Design the push key that starts a robotic mower, for wet or gloved fingers outdoors. Heights count from the seat of the control panel. The panel's underside lies at 6.8 mm and its top at 9 mm, with an opening of 24.5 x 32.5 mm and corners of 5.25 mm radius. Below lies a silicone mat with its surface at 1.5 mm; at the middle of the opening a dome rises to 5.2 mm, pushes back with about 3 N, and closes a switch after 0.55 mm. The dome must not be pressed by more than 2 mm. The key has to be found by feel, stay captive in the panel, and survive a blow of 100 N from a hand. We need 40,000 a year.

The blow decides the inside of this key: it must not pass through the dome to the switch. A skirt therefore runs round the whole outline and ends at 2.8 mm, so it lands on the mat after a stroke of 1.3 mm. About 1.35 mm wide and 99 mm long, it takes 100 N at 0.75 MPa. The silicone gives by perhaps 0.3 mm under that, so the dome is pressed by about 1.8 mm at most, which a test should confirm.

A boss of 6 mm reaches down to 5 mm at the centre. It presses the dome by 0.2 mm at rest, so the key doesn't rattle. A flange 1.2 mm thick catches under the panel by about 1 mm all round and keeps the key captive.

The top stands 4 mm over the panel with a chamfer of 1.8 mm, easy to feel and kind to a glove. The gap in the opening is 0.25 mm. I mould it in ASA for sun and rain; boss and top are cored, so no thick spot sinks in the visible face.

The part in CadQuery (millimetres):

```python
"""Start key."""

import math
import cadquery as cq

PAD_H = 9
PAD_WALL = 2.2
START_KEY = (24, 32)
SWITCH = (49, 0)
KEY_TRAVEL = 1.3
MAT_T = 1.5
DOME_H = 5


def slope(degrees):
    return math.tan(math.radians(degrees))


def rounded(radius, by=0.0):
    """The key's outline with round corners, drawn in by `by`."""
    width, length = START_KEY
    return cq.Sketch().rect(width - 2 * by, length - 2 * by).vertices().fillet(radius - by)


def pad(plan, root, tip, draft=1.0):
    """A plan that has its size at the height `root`, and narrows by the draft toward `tip`."""
    solid = cq.Workplane("XY").placeSketch(plan).extrude(abs(tip - root), taper=draft)
    if tip < root:
        solid = solid.mirror("XY")
    return solid.translate((0, 0, root))


def peg(d, root, tip, draft=1.0):
    """A round boss or hole, d across at its tip and wider by the draft toward its root."""
    return (
        cq.Workplane("XZ")
        .polyline([(0, root), (d / 2 + abs(tip - root) * slope(draft), root), (d / 2, tip), (0, tip)])
        .close()
        .revolve(360, (0, 0, 0), (0, 1, 0))
    )


PAD_UNDER = PAD_H - PAD_WALL
KEY_FOOT = PAD_UNDER - 1.2

proud = 4  # height over the panel
low, top = KEY_FOOT, PAD_H + proud

cap = (
    pad(rounded(5), PAD_UNDER, top, 1)
    .faces(">Z")
    .edges()
    .chamfer(1.8)
    .union(pad(rounded(5, -1.3), low, PAD_UNDER, 0))
    .union(pad(rounded(5), low, MAT_T + KEY_TRAVEL, 1))  # the skirt ends the stroke on the mat
    .cut(pad(rounded(5, 1.4), MAT_T + KEY_TRAVEL, top - 2.4, 7))
    .union(peg(6, top - 2, DOME_H))  # a boss bears on the dome
    .cut(peg(3, DOME_H, top - 2.4))
)

result = cap.translate((*SWITCH, 0))
```
